Two rocker shafts of a vehicle's lift lie 460 mm apart and have to turn in step, so on each side of the vehicle a rod ties a pin on one shaft's arm to the matching pin on the other. Taking the rear pin's axis as datum, the front pin lies 460 mm ahead; both are 20 mm pins with lined bushes of 23 mm outside diameter and 16.5 mm length, flange included. The rod pushes with up to 7.7 kN while the pins swing slowly through 53 degrees. Arms and frame leave 39 mm between them for rod and pins, and another rod's eye, of 21 mm radius, stays centred 42 mm from the rear pin. The lift works indoors, and 600 rods are needed each year.

The rod is always in compression, so I check it for buckling. A shank of 22 x 14 mm, hinged over 460 mm, holds 49 kN, more than six times the load. Plain S355 is enough; it is laser-cut, faced to thickness and zinc-plated.

Both eyes are bored to 23 mm in one set-up. Their distance has to match that of the shafts, or the arms would stand at different angles.

The eyes have a radius of 18 mm. That leaves 6.5 mm of wall round the bush, and 3 mm of air to the neighbouring eye. The bush's pressure is 7,700 N / (20 x 16.5) = 23 MPa, low for a lined bush. At 14 mm the rod is thinner than the bush is long, so the bush and not the rod meets the parts beside it. Large fillets lead the shank into the eyes.

The part in FreeCAD (millimetres):

```python
"""Coupling rod."""

import math

import FreeCAD as App
import Part
from FreeCAD import Vector


def holes(points, diameter):
    """Discs for round holes, as a sketch of their own that the caller adds or subtracts."""
    discs = []
    for x, y in points:
        edge = Part.Circle(Vector(x, y, 0), Vector(0, 0, 1), diameter / 2).toShape()
        discs.append(Part.Face(Part.Wire([edge])))
    return Part.makeCompound(discs)


def fillet_arc(start, end, centre, radius):
    """Short arc from start to end about centre."""
    middle = (start - centre) + (end - centre)
    middle.normalize()
    return Part.Arc(start, centre + middle * radius, end).toShape()


ARM_R = 70
LUG_X = 230
SHAFT_X = (-LUG_X - ARM_R, LUG_X - ARM_R)
LINK_BUSH = (20, 23, 16.5, 30, 1.5)
ROD_T = 14
ROD_W = 22
EYE_R = 18
length = SHAFT_X[1] - SHAFT_X[0]
width = ROD_W
eye_r = EYE_R
bush = LINK_BUSH

# The fillets between eye and rod have the eye's radius, so each one
# touches the eye halfway between the two centres.
fillet_y = width / 2 + eye_r
fillet_x = math.sqrt((2 * eye_r) ** 2 - fillet_y ** 2)

eye_top_left = Vector(fillet_x / 2, fillet_y / 2, 0)
eye_bottom_left = Vector(fillet_x / 2, -fillet_y / 2, 0)
eye_top_right = Vector(length - fillet_x / 2, fillet_y / 2, 0)
eye_bottom_right = Vector(length - fillet_x / 2, -fillet_y / 2, 0)
rod_top_left = Vector(fillet_x, width / 2, 0)
rod_bottom_left = Vector(fillet_x, -width / 2, 0)
rod_top_right = Vector(length - fillet_x, width / 2, 0)
rod_bottom_right = Vector(length - fillet_x, -width / 2, 0)

outline = Part.Face(Part.Wire([
    Part.Arc(eye_top_left, Vector(-eye_r, 0, 0), eye_bottom_left).toShape(),
    fillet_arc(eye_bottom_left, rod_bottom_left, Vector(fillet_x, -fillet_y, 0), eye_r),
    Part.LineSegment(rod_bottom_left, rod_bottom_right).toShape(),
    fillet_arc(rod_bottom_right, eye_bottom_right, Vector(length - fillet_x, -fillet_y, 0), eye_r),
    Part.Arc(eye_bottom_right, Vector(length + eye_r, 0, 0), eye_top_right).toShape(),
    fillet_arc(eye_top_right, rod_top_right, Vector(length - fillet_x, fillet_y, 0), eye_r),
    Part.LineSegment(rod_top_right, rod_top_left).toShape(),
    fillet_arc(rod_top_left, eye_top_left, Vector(fillet_x, fillet_y, 0), eye_r),
]))
outline = outline.cut(holes([(0, 0), (length, 0)], bush[1])).Faces[0]

result = outline.extrude(Vector(0, 0, ROD_T))
Part.show(result)
```
